- Right half of an animated cat's head; its outer shape follows a carved master.
- Datum: the middle of the head's mounting flange. A 3 mm skull plate lies on the middle plane.
- Rod ribs, 6 thick, stand 10, 65 and 155 ahead of the datum. Their centre lines reach 112, 100 and 70 sideways, 145, 137 and 125 up, and 85, 77 and 21 down.
- The eye's centre is 186 ahead, 78 up and 59 out; its cup has a radius of 23.4.
- The jaw hinges 95 ahead and 55 down, and swings 22°.
- From 155 ahead backwards, 3 mm fur covers it; the face is flocked.
- The head nods 16° each way about an axis 170 behind, and turns 21° about one 250 behind. The shoulders begin 170 behind.
- Five 1.5 mm whiskers.
- A 3 mm palate plate has its underside 33 below the datum. Under it hang a silicone mouth lining, 16 thick at the lip, and the sabres, 267 ahead and 49 out. The nose sits 328 ahead and 27 up.
- A loose fur sleeve follows at the rear. 20 a year.

The foam has to be light, soft to the touch and the same on every head, so that the fur panels fit. I cast it in flexible foam, in a two-part glass-fibre mould taken from the master.

The halves meet on the middle plane, and each has a 1.5 mm recess for its share of the skull plate. The inside is one open room for the drives. Its wall lies 2.5 mm outside the ribs' centre lines, so the 6 mm rods press in slightly and locate the foam before it is glued. Further hollows clear the eye and the jaw, both shut and open. At full opening the rear of the jaw's foam chin swings back to 43 ahead of the datum, so the throat's rear wall stands at 39 ahead, 4 mm clear. A wall at 59 ahead would clear the shut jaw only, and stand 16 mm in the open one's way. With the jaw shut, about 40 mm stays open behind the chin, on the head's underside. I ask the designer of the throat fur to move its front edge back 20 mm, from 55 to 35 ahead; otherwise it overhangs the wall by 16 mm.

Behind the face the surface is 3 mm lower, which brings the fur level with the flocking. The foam ends 55 behind the datum, 115 short of the shoulders, to keep clear of them when the head turns and nods. Its last 50 mm thins to a 6 mm lip, under which the sleeve's slack can fold. The whiskers sit in 1.6 mm holes.

CAD program (CadQuery, mm):

```python
"""Right head foam. The origin is on the floor under the figure; the datum, the flange's middle, lies at (-705, 0, 855). Ahead is -x, the cat's right +y, up +z."""

import math
import cadquery as cq

HEM = 520  # the throat's cut runs down to here, well below the head
NECK_Z = 855
NAPE = -650  # the head's foam ends here, and stays 30 clear of the shoulders at full yaw and pitch; only the sleeve spans the rest
NAPE_TUCK, NAPE_WALL = 50, 6  # the foam's end is thinned to a soft lip, under which the sleeve's slack folds
FACE_END = -860
PILE = 3  # faux fur, pressed flat
FULL = 2.2  # how well the sections are filled: 2 is an ellipse
HEAD = [(-1100, 818, 900, 47, 852), (-1040, 812, 929, 50, 852), (-1003, 808, 950, 55, 850), (-962, 805, 982, 64, 853), (-925, 792, 1016, 79, 868), (-880, 742, 1046, 101, 875), (-820, 703, 1072, 127, 878),
        (-750, 682, 1088, 147, 878), (-690, 673, 1088, 157, 875), (-630, 666, 1080, 162, 868), (-580, 663, 1065, 163, 860), (-535, 663, 1049, 163, 855), (-490, 668, 1042, 162, 855), (-420, 695, 1015, 150, 855)]
MUZZLE = (-1018, -43)
NOSE_Z = 880
HEAD_MASSES = [((-994, 36, 838), (65, 37, 31), 26),  # whisker pad
               ((-892, 50, 972), (46, 32, 24), 50),  # brow
               ((-820, 84, 884), (84, 36, 38), 70),  # cheekbone
               ((-828, 44, 772), (98, 42, 74), 70)]  # ruff
EYE_HOLLOW = ((-918, 99, 934), (46, 27, 25), 56)
LIP_Z = 758
SABRE_X, SABRE_Y, PALATE_Z = -972, 49, 822
NOSE = [(-26, -26, -12, 3), (-18, -32, -4, 11), (-6, -35, 10, 23), (6, -35, 20, 35), (18, -31, 24, 35), (29, -20, 24, 26), (35, -4, 18, 12)]
NOSE_AT = (-1033, 0, 882)
EYE_X = -891
EYE_Y = 59
EYE_Z = 933
EYE_D = 38
WHISKER = (1.5, 125, 14, 12)
WHISKER_HOLE = 1.6
WHISKERS = [(-1022, 852, 8, 12), (-1010, 848, 24, 4), (-1024, 840, 4, -6), (-1008, 836, 22, -14), (-996, 844, 38, -4)]  # x, z, swept back, raised
THIN = 3
PLATE = 5
HOOP_BED = 2.5  # the foam's wall lies this far outside a rod's middle, so the rod beds into it
FLANGE_X = -700
SKULL = [(0, -93), (0, 153), (-66, 145), (-159, 133), (-181, 100), (-210, 92), (-210, 45), (-332, 38), (-332, 22), (-300, 6), (-300, -30), (-140, -30), (-112, -72), (-65, -85)]  # from the flange's middle
RIBS = [(-715, 770, 1000, 112), (-770, 778, 992, 100), (-860, 834, 980, 70)]  # x, lowest z, highest z, half width
RIB_LEG = 12
PALATE = [(-58, 26), (-14, 57), (14, 57), (60, 38), (96, 38)]  # half outline, from between the sabres
PALATE_PRONG = 14  # the palate runs back to the flange on both sides of the skull plate, and stiffens it
GUM = [(-75, 0), (-67, 27), (-43, 52), (0, 65), (34, 58), (66, 48), (92, 45)]  # half outline of the upper lip, from between the sabres
GUM_T = 16
LID_GAP = 0.7
LID_T = 3
GAP = 4  # the jaw's slot runs so much further back at the pivot
NECK_ROOM, BROW_ROOM = [(-620, 702, 1040, 138, 125)], [(-915, 890, 975, 46, 30)]
JAW_SLOT = (-872, -744, 45, 53, 850)  # throat from x, to x (4 behind the chin of the open jaw), half widths at the chin and at the pivot, top


def between(rows, u):
    """The row at u, on a smooth curve through the given rows."""
    u = min(max(u, rows[0][0]), rows[-1][0])
    k = min(sum(row[0] <= u for row in rows) - 1, len(rows) - 2)
    a, b, c, d = rows[max(k - 1, 0)], rows[k], rows[k + 1], rows[min(k + 2, len(rows) - 1)]
    h = c[0] - b[0]
    t = (u - b[0]) / h
    rise, leave, arrive = t * t * (3 - 2 * t), t * (1 - t) ** 2 * h / (c[0] - a[0]), t * t * (t - 1) * h / (d[0] - b[0])
    return [q + rise * (r - q) + leave * (r - p) + arrive * (s - q) for p, q, r, s in zip(a[1:], b[1:], c[1:], d[1:])]


def running(steps):
    """The running total of the steps, from 0."""
    total = [0]
    for step in steps:
        total.append(total[-1] + step)
    return total


def stations(rows, count):
    """Rows at even steps along their outline, as a loft wants them."""
    run = running(math.hypot(b[0] - a[0], max(abs(q - p) for p, q in zip(a[1:], b[1:]))) for a, b in zip(rows, rows[1:]))
    return [between([(s, *row) for s, row in zip(run, rows)], run[-1] * k / (count - 1)) for k in range(count)]


def outside(offsets, sizes, full=2.0):
    """How far a point lies outside an oval of these half sizes; full: 2 an ellipse, 3 well filled."""
    share = sum(abs(o / s) ** full for o, s in zip(offsets, sizes)) ** (1 / full)
    return (share - 1) * (math.hypot(*offsets) / share if share > 1e-6 else min(sizes))


def blend(a, b, width):
    """Two masses flow together over this width."""
    return min(a, b) - width / 6 * (max(width - abs(a - b), 0) / width) ** 3


def barrel(rows, end, x, y, z):
    low, high, half, mid = between(rows, x)
    return outside((max((x - end[0]) / end[1], 0) * end[1], y, z - mid), (abs(end[1]), half, high - mid if z > mid else mid - low), FULL)


def head_form(x, y, z):
    far = barrel(HEAD, MUZZLE, x, y, z)
    for (cx, cy, cz), sizes, width in HEAD_MASSES:
        far = blend(far, blend(*(outside((x - cx, y - side * cy, z - cz), sizes) for side in (1, -1)), width / 2), width)
    (cx, cy, cz), sizes, width = EYE_HOLLOW
    return -blend(-far, outside((x - cx, abs(y) - cy, z - cz), sizes), width)


def profile(form, core, turn, marks):
    """Points along a form's outline in a plane turned about its core line. marks: (number, x) of the first, the last and some between."""
    place = lambda x, r: (x, r * math.sin(turn), between(core, x)[0] + r * math.cos(turn))
    start, step, pole, halves = [marks[1][1], 20], 4, 8, []
    for change in (20, 1, 0.05):
        while form(*place(start[0], start[1] + change)) < 0:
            start[1] += change
    for way, end in ((-1, marks[0][1]), (1, marks[-1][1])):
        (x, r), line = start, []
        while r > pole and way * (end - x) > 0:
            line.append((x, r))
            here = form(*place(x, r))
            gx, gr = form(*place(x + 1e-3, r)) - here, form(*place(x, r + 1e-3)) - here
            size = math.hypot(gx, gr)
            x, r = x + way * step * gr / size, r - way * step * gx / size
            off = form(*place(x, r)) * 1e-3 / size ** 2
            x, r = x - off * gx, r - off * gr
        a, b = line.pop()
        share = (pole - b) / (r - b) if r <= pole else (end - a) / (x - a)
        halves.append([*line, (a + share * (x - a), b + share * (r - b))])
    line = halves[0][:0:-1] + halves[1]
    run = running(math.dist(a, b) for a, b in zip(line, line[1:]))
    passed = [next(s + x - p[0] for s, p in zip(run, line) if p[0] >= x) for _, x in marks[1:-1]]
    spacing, rows = [(k, s) for (k, _), s in zip(marks, [0, *passed, run[-1]])], [(s, *p) for s, p in zip(run, line)]
    return [place(*between(rows, between(spacing, k)[0])) for k in range(marks[-1][0] + 1)]


def sunk(form, point, depth):
    """The point that lies depth under the form's skin; one on the middle plane stays on it."""
    here = form(*point)
    way = cq.Vector(*(form(*(v + 1e-3 * (i == k) for i, v in enumerate(point))) - here for k in range(3))).normalized()
    if abs(point[1]) < 1e-6:
        way = cq.Vector(way.x, 0, way.z) * (1 / (1 - way.y ** 2))
    return (cq.Vector(*point) - way * depth).toTuple()


def sculpt(form, core, turns, marks, depth=0):
    """A solid lofted through a form's outlines between two turns about its core line, less depth all over."""
    lines = [profile(form, core, math.radians(turn), marks) for turn in turns]
    rings = [[sunk(form, p, depth) if depth else p for p in ring] for ring in zip(*lines)]
    hubs = []
    for ring in (rings[0], rings[-1]):
        flat = sum(p[0] for p in ring) / len(ring)
        ring[:] = [(flat, y, z) for _, y, z in ring]
        hubs.append(cq.Vector(flat, 0, between(core, flat)[0]))
    rings = [[cq.Vector(*p) for p in ring] for ring in rings]
    for k in (0, -1):
        turn = math.radians(turns[k])
        normal = (hubs[1] - hubs[0]).cross(cq.Vector(0, math.sin(turn), math.cos(turn))).normalized()
        for ring in rings:
            ring[k] = ring[k] - normal * (ring[k] - hubs[0]).dot(normal)
    wires = [cq.Wire.assembleEdges([cq.Edge.makeSpline(ring, parameters=list(range(len(ring))))]) for ring in rings]
    skin = next(face for face in cq.Solid.makeLoft(wires).Faces() if face.geomType() != "PLANE")
    caps = []
    for edge in skin.Edges():
        ends = [edge.endPoint(), edge.startPoint()]
        near = [hubs[min((p - q).Length for q in rings[0]) > 0.01] for p in ends]
        corners = [ends[0], *near[:1 + (near[0] != near[1])], ends[1]]
        caps.append(cq.Face.makeFromWires(cq.Wire.assembleEdges([edge, *(cq.Edge.makeLine(p, q) for p, q in zip(corners, corners[1:]))])))
    return cq.Solid.makeSolid(cq.Shell.makeShell([skin, *caps])).fix()


HEAD_TURNS = [between([(0, 0), (8, 28), (26, 68), (38, 112), (58, 180)], k)[0] for k in range(59)]


def face_body():
    """The right half of the face, uncut behind."""
    return sculpt(head_form, [(-1100, NOSE_Z), (NAPE, NOSE_Z)], HEAD_TURNS, [(0, -1100), (34, -900), (44, -820)])


def hood_body(depth):
    """The right half of the head behind the face, uncut at both ends."""
    return sculpt(head_form, [(-1100, NOSE_Z), (NAPE, NOSE_Z)], HEAD_TURNS, [(0, FACE_END - 20), (14, -770), (26, NAPE + 30)], depth)


def oval(z, front, rear, half, count=16):
    """A closed level section, front to rear long."""
    turns = [2 * math.pi * k / count for k in range(count)]
    points = [cq.Vector((front + rear) / 2 + (rear - front) / 2 * math.sin(a), -math.cos(a) * half, z) for a in turns]
    return cq.Wire.assembleEdges([cq.Edge.makeSpline(points, periodic=True, parameters=list(range(count + 1)))])


def whisker_holes():
    """Each whisker leaves the skin of the whisker pad."""
    skin = lambda x, z: next(y / 2 for y in range(200) if head_form(x, y / 2, z) > 0)
    root = WHISKER[-1]
    holes = []
    for x, z, back, raised in WHISKERS:
        back, raised = math.radians(back), math.radians(raised)
        way = cq.Vector(math.cos(raised) * math.sin(back), math.cos(raised) * math.cos(back), math.sin(raised))
        holes.append(cq.Solid.makeCylinder(WHISKER_HOLE / 2, 1.5 * root, cq.Vector(x, skin(x, z), z) - way * root, way))
    return holes


def both(points):
    """A half outline and its mirror image about the x axis."""
    return [*points, *((x, -y) for x, y in reversed(points) if y)]


def outline(points, radius):
    return cq.Sketch().polygon([*points, points[0]]).vertices().fillet(radius)


def palate_outline():
    back, half = FLANGE_X - PLATE - SABRE_X, THIN / 2 + PALATE_PRONG
    return outline(both([*PALATE, (PALATE[-1][0] + PALATE[-1][1] - half, half), (back, half)]), 8)


def box(x0, x1, y0, y1, z0, z1):
    return cq.Solid.makeBox(x1 - x0, y1 - y0, z1 - z0, cq.Vector(x0, y0, z0))


def room(rows):
    """A hollow through rows (x, lowest z, highest z, half width, corner radius)."""
    sections = [
        cq.Sketch().rect(2 * half, high - low).vertices().fillet(radius).moved(cq.Location(cq.Vector(0, (low + high) / 2, x)))
        for x, low, high, half, radius in rows
    ]
    return cq.Workplane("YZ").placeSketch(*sections).loft(ruled=True)


def within(body, x0=-1200, x1=1200):
    return cq.Workplane(obj=body).intersect(box(x0, x1, -500, 500, 0, 1200))


def skull_slot():
    return cq.Workplane("XZ", origin=(FLANGE_X - PLATE, THIN / 2, NECK_Z)).placeSketch(outline(SKULL, 4)).extrude(THIN)


def eye_room():
    """Room for the eye and its lids, round at the outer end and open to the middle of the head."""
    eye = EYE_D / 2 + 2 * LID_GAP + LID_T + 0.5
    slant = eye * math.sqrt(0.5)
    return (
        cq.Workplane("XY", origin=(EYE_X, EYE_Y, EYE_Z))
        .moveTo(0, -EYE_Y - eye)
        .lineTo(eye, -EYE_Y - eye)
        .lineTo(eye, 0)
        .threePointArc((slant, slant), (0, eye))
        .close()
        .revolve(360, (0, 0, 0), (0, 1, 0))
    )


def nose_body():
    return cq.Solid.makeLoft([oval(*row) for row in stations(NOSE, 12)]).moved(cq.Location(cq.Vector(*NOSE_AT)))


def lip_room():
    return cq.Workplane("XY", origin=(SABRE_X, 0, PALATE_Z)).spline(both(GUM[::-1])).close().extrude(-3 * GUM_T)


def make_right_head_foam():
    """The right half: full size at the face, which is flocked, and thinner by the pile under the fur."""
    ribs = [(x, low - HOOP_BED, high + HOOP_BED, half + HOOP_BED, math.floor(half - THIN / 2) - RIB_LEG + HOOP_BED) for x, low, high, half in RIBS]
    front, rear, narrow, wide, top = JAW_SLOT
    foam = within(face_body(), x1=FACE_END).union(within(hood_body(PILE), FACE_END, NAPE))
    hollows = [
        room([*NECK_ROOM, *ribs, *BROW_ROOM]),
        within(hood_body(PILE + NAPE_WALL), x0=NAPE - NAPE_TUCK),
        box(MUZZLE[0] + 60, rear, -narrow, narrow, HEM, PALATE_Z - 2),
        box(front, rear + GAP, -wide, wide, LIP_Z - 30, top),
        skull_slot(),
        lip_room(),
        cq.Workplane("XY", origin=(SABRE_X, 0, PALATE_Z - 1)).placeSketch(palate_outline()).extrude(THIN + 1),
        box(SABRE_X - 7, SABRE_X + 7, -SABRE_Y - 6, SABRE_Y + 6, PALATE_Z, PALATE_Z + THIN + 7),
        eye_room(),
        nose_body(),
        *whisker_holes(),
    ]
    for hollow in hollows:
        foam = foam.cut(hollow)
    return foam


result = make_right_head_foam()
```
